- Crews hook a rescue line to this part to tow a dead inspection robot along its rail. The pull is up to 310 N, in any direction upward or along the rail.
- Datum: middle of the robot; y along the rail, heights from the deck's top.
- Deck: 8 mm aluminium ending at y 226, with M5 threads at x 32, y 198 and 216.
- An end panel, level with the deck's top, reaches y 233.
- A buffer 40 mm across meets the robot at x 0. When it is squeezed by its working stroke of 40, the track's end stop comes to y 253, across x ±34.
- The hook needs a hole of at least 10 mm beyond the panel.
- Wet galleries, years without use. 120 a year.

It may hang unused in the wet for years and then must hold, so I cut it from 5 mm stainless 304 and leave it flat. Tumbling takes off the edges that would fray a line.

The shape is a 20 wide strip with round ends. Its inner edge is at x 22, which is 2 mm clear of the buffer at rest. The 11 mm eye sits at y 242, beyond the panel, and the tip ends at 252, still 1 mm short of the end stop.

A straight upward pull is the worst case. The hook then bears under the rim beyond the eye, up to 36 mm from the outer screw. It bends the strip at that screw, where 14.5 mm of width remain: 310 × 36 / 60.4 = 185 MPa, only a tenth below the steel's yield of about 205. A pull along the rail is far milder.

The model, in build123d:

```python
"""Tether lug. A line to a hanger or a winch is hooked in here before the brakes are lifted or the clamp is slackened."""

from build123d import *

TETHER_X, TETHER_W, TETHER_T, TETHER_EYE_Y, TETHER_EYE_D = 32, 20, 5, 242, 11  # beside the buffer, and short of the end stop over the buffer's stroke
TETHER_SCREWS = [(TETHER_X, y) for y in (198, 216)]
CLEAR = {2: 2.4, 2.5: 2.9, 3: 3.4, 4: 4.5, 5: 5.5, 6: 6.6, 8: 9, 12: 13}

first = TETHER_SCREWS[0][1]
with BuildPart() as lug:
    with BuildSketch():
        with Locations((TETHER_X, (first + TETHER_EYE_Y) / 2)):
            SlotCenterToCenter(TETHER_EYE_Y - first, TETHER_W, rotation=90)
        for d, places in ((CLEAR[5], TETHER_SCREWS), (TETHER_EYE_D, [(TETHER_X, TETHER_EYE_Y)])):
            with Locations(places):
                Circle(d / 2, mode=Mode.SUBTRACT)
    extrude(amount=TETHER_T)

result = lug.part
```
